Background: a powered finger is pulled shut through a chain of two short links, which must fold when the finger is knocked. This is the link at the drive's end.

Requirements:
- It joins a 3 mm hinge pin to a 2.5 mm pin in the drive nut, 8.7 mm below. It turns on both.
- At the nut it works in a slot 3.2 mm wide, whose floor is 3.2 mm below the pin.
- At the hinge it runs in the other link's 3.2 mm fork and folds there by up to 130 degrees.
- It bears a pull of 230 N for as long as a grip lasts, and 360 N for moments.
- It works inside a hand, lightly greased and exposed to some damp.
- 2,000 a year.

The long-held 230 N decides the sizes, since plastic creeps. I mould the link in glass-filled nylon, which runs quietly on the pins and is cheap at 2,000 a year.

It is 3 mm thick, so it has 0.2 mm of play in both slots. On the 3 mm pin that gives 230 / (3 x 3) = 26 MPa, and on the 2.5 mm pin 31 MPa. The hinge eye has a radius of 3.2 mm. The heel at the nut has 2.8 mm, which clears the slot's floor by 0.4 mm. Beside the heel's hole 2 x 1.5 x 3 = 9 mm² remain, again about 26 MPa.

The sides run up from the heel 5.6 mm apart and flare to the wider hinge eye. I mould the link solid and drill the holes afterwards, 0.1 mm over the pins. A moulded hole would leave a weld line across the eye, just where the pull is greatest.

The model, in build123d:

```python
"""Lower clevis link."""

import math
from collections import namedtuple
from build123d import *

CLEVIS_LOWER = 8.7
CLEVIS_W = 3
CLEVIS_HEEL = 2.8
CLEVIS_EYE = 3.2
CLEVIS_PIN = 3
SHEAR_D = 2.5


def outline(*corners):
    """A face through corners (u, v) or (u, v, radius)."""
    edges, ends = [], []
    for k, corner in enumerate(corners):
        before, here, after = (Vector(*c[:2]) for c in (corners[k - 1], corner, corners[(k + 1) % len(corners)]))
        if len(corner) < 3:
            ends.append((here, here))
            continue
        a, b = (before - here).normalized(), (after - here).normalized()
        half = math.acos(a.dot(b)) / 2
        first, last = (here + way * (corner[2] / math.tan(half)) for way in (a, b))
        edges.append(Edge.make_three_point_arc(first, here + (a + b).normalized() * (corner[2] / math.sin(half) - corner[2]), last))
        ends.append((first, last))
    edges += [Edge.make_line(ends[k - 1][1], ends[k][0]) for k in range(len(ends)) if (ends[k - 1][1] - ends[k][0]).length > 1e-5]
    return Face(Wire(edges))


def belt(*wheels):
    """A face whose edge runs counter-clockwise round circles (u, v, radius); a negative radius is a hollow."""
    runs, edges = [], []
    for a, b in zip(wheels, wheels[1:] + wheels[:1]):
        way = math.atan2(b[1] - a[1], b[0] - a[0]) - math.acos((a[2] - b[2]) / math.dist(a[:2], b[:2]))
        runs.append(way)
        edges.append(Edge.make_line(*((w[0] + w[2] * math.cos(way), w[1] + w[2] * math.sin(way)) for w in (a, b))))
    for k, (u, v, r) in enumerate(wheels):
        sweep = math.copysign((math.copysign(1, r) * (runs[k] - runs[k - 1])) % math.tau, r)
        if r:
            edges.append(Edge.make_three_point_arc(*((u + r * math.cos(runs[k - 1] + sweep * f), v + r * math.sin(runs[k - 1] + sweep * f)) for f in (0, 0.5, 1))))
    return Face(Wire(edges))


def spun(*profile, at=(0, 0, 0), along=(0, 0, 1)):
    """A round body from its half section (radius, height)."""
    return Plane(at, z_dir=along) * Solid.revolve(Plane.XZ * outline(*profile), 360, Axis.Z)


def cut(*shapes):
    add(list(shapes), mode=Mode.SUBTRACT, clean=False)


Bore = namedtuple("Bore", "at along d depth tap tap_depth ream pitch sink", defaults=(0, 0, 0, 0, 0))


def bore(*holes):
    for h in holes:
        r, wide = h.d / 2, (h.tap or h.ream) / 2
        mouth = [(h.sink / 2, 0), (wide or r, h.sink / 2 - (wide or r))] if h.sink else [(wide or r, 0)]
        step = [(wide, h.tap_depth), (r, h.tap_depth)] if wide else []
        cut(spun((0, 0), *mouth, *step, (r, h.depth), (0, h.depth + 0.6 * r), at=h.at, along=h.along))


def lower_clevis_holes():
    return [Bore((-CLEVIS_W / 2, 0, z), (1, 0, 0), d + 0.1, CLEVIS_W + 1) for z, d in ((0, CLEVIS_PIN), (-CLEVIS_LOWER, SHEAR_D))]


drilled = True

waist = CLEVIS_HEEL + 3
off = math.sqrt((CLEVIS_EYE + 3) ** 2 - waist**2) + 0.2
with BuildPart() as link:
    extrude(Plane.YZ * belt((0, -CLEVIS_LOWER, CLEVIS_HEEL), (waist, -off, -3), (0, 0, CLEVIS_EYE), (-waist, -off, -3)), CLEVIS_W / 2, both=True)
    if drilled:
        bore(*lower_clevis_holes())

result = link.part
```
